- Joins the two halves of a toy figure's waist, and is also the brake that holds it at any angle.
- Datum: left face of the fork. From there: a seat 5.6 mm across and 3.5 mm deep with a 3 mm keyway, which opens into a pocket 3.6 mm from the axis; a 4.8 mm bore; the tongue from 7.55 to 22.45 mm, bored 4.66 mm with a 0.3 mm lead-in at each end; a 4 mm bore; and a 5 mm recess from 28 to 30 mm.
- Fork and tongue are PA6, already conditioned to room air. The pin must turn with the fork and rub in the tongue.
- Weight to hold: 0.034 N m, also after years. A child must still be able to move it.
- Nothing may stand out of either face. It goes in once, from the left, and stays.
- Number needed: 20,000 a year.

Acetal slides evenly on polyamide and springs well enough for a snap, so one moulded piece can be axle, brake and lock.

The friction comes from two bands, 4.76 mm across, which each press on about 1 mm of the bore near the ends of the tongue. At an estimated 20 MPa and friction 0.2, they give 20 x 2 x pi x 4.66 x 0.2 x 2.33 = 270 N mm. That is eight times the weight's moment, which leaves room for creep. A full-length fit would be some seven times stiffer. Between the bands the pin is relieved to 4.46 mm.

The head is 5.4 mm across with a 3.04 mm key, slightly tight in its keyway, so it turns with the fork. The far end is slit for 5.5 mm and carries two barbs, 4.64 mm across. They pass the larger bores, squeeze through the 4 mm one, and end flush with the face. The mould parts along the axis, so each half forms part of the slit.

The model, in build123d:

```python
"""Hinge pin. z = 0 is the floor of its seat, 3.5 mm in from the fork's left face, and z runs to the right. Its keyed head, below z = 0, turns with the fork, and its slit end snaps behind the right knuckle. Between them two narrow bands press in the tongue,
and their friction holds the figure's waist at any angle."""

from build123d import *

GRID = 15
LEAD_IN = 0.3
FLARE = 0.1
PLAY = 0.2  # round the head and over it, round the waist, and behind the barbs
AXLE_D = 4
HINGE_W = 2 * GRID
TONGUE_W = 14.9
TONGUE_BORE = 4.66
BAND_TIGHT, BAND_L, BAND_RAMP = 0.1, 1, 0.6  # two bands of the pin are tight in the conditioned tongue, and are the hinge's brake
PIN_LAND_D = 3.98  # seats in the right knuckle, loose or lightly tight, so that the prongs carry nothing
HINGE_SLIT_L = 5.5  # ends inside the knuckle
PIN_RECESS_L = 2
PIN_SEAT_D, PIN_SEAT_L = 5.6, 3.5  # for the pin's head, in the left knuckle
KEY_W, KEY_TIGHT = 3, 0.04  # the head's key has no backlash in the left knuckle
RING_R = 3.6
HINGE_BARB = 0.32
BARB_L, BARB_W = 1.8, 2.2
SHANK_D, SNAP_SLIT_W = 3.88, 1.4
UP = (Align.CENTER, Align.CENTER, Align.MIN)
DOWN = (Align.CENTER, Align.CENTER, Align.MAX)


def snap_shank(grip, slit_l, barb_h):
    """A pin's shank for the fork's 4 mm bore, from z = 0: slit at its end, with two barbs that spring out at z = grip."""
    r, barb, tip = SHANK_D / 2, AXLE_D / 2 + barb_h, grip + BARB_L
    with BuildPart() as barbs:
        with BuildSketch(Plane.XZ):
            Polygon((0, grip), (barb, grip), (barb, grip + LEAD_IN), (r - 2 * LEAD_IN, tip), (0, tip), align=None)
        revolve(axis=Axis.Z)
        Box(GRID, BARB_W, 2 * tip, mode=Mode.INTERSECT)
    with BuildPart() as shank:
        Cylinder(r, tip, align=UP)
        chamfer(shank.faces().sort_by(Axis.Z)[-1].edges(), LEAD_IN)
        add(barbs.part)
        with BuildSketch(Plane.XZ):
            with Locations((0, tip)):
                SlotOverall(2 * slit_l, SNAP_SLIT_W, rotation=90)
        extrude(amount=SHANK_D, both=True, mode=Mode.SUBTRACT)
    return shank.part


middle, grip = HINGE_W / 2 - PIN_SEAT_L, HINGE_W - PIN_SEAT_L - PIN_RECESS_L + PLAY
band, waist, land = (TONGUE_BORE + BAND_TIGHT) / 2, (TONGUE_BORE - PLAY) / 2, PIN_LAND_D / 2
first_end, second_end = middle - TONGUE_W / 2 + LEAD_IN + BAND_L, middle + TONGUE_W / 2 - BAND_RAMP
second_start, root = second_end - BAND_L, grip + BARB_L - HINGE_SLIT_L
head_h, key = PIN_SEAT_L - PLAY, (KEY_W + KEY_TIGHT) / 2
with BuildPart() as pin:
    Cylinder((PIN_SEAT_D - PLAY) / 2, head_h, align=DOWN)
    with BuildSketch(Plane.YZ):
        side = [(key, -head_h), (key, -BAND_RAMP), (key - LEAD_IN, 0)]
        Polygon(*side, *[(-y, z) for y, z in reversed(side)], align=None)
    extrude(amount=RING_R)
    add(snap_shank(grip, HINGE_SLIT_L, HINGE_BARB))
    with BuildSketch(Plane.XZ):
        Polygon(
            (0, 0), (band, 0), (band, first_end), (waist, first_end + BAND_RAMP),
            (waist, second_start - BAND_RAMP), (band, second_start), (band, second_end),
            (land, second_end + BAND_RAMP), (land, root - LEAD_IN), (land - FLARE, root), (0, root),
            align=None,
        )
    revolve(axis=Axis.Z)

result = pin.part
```
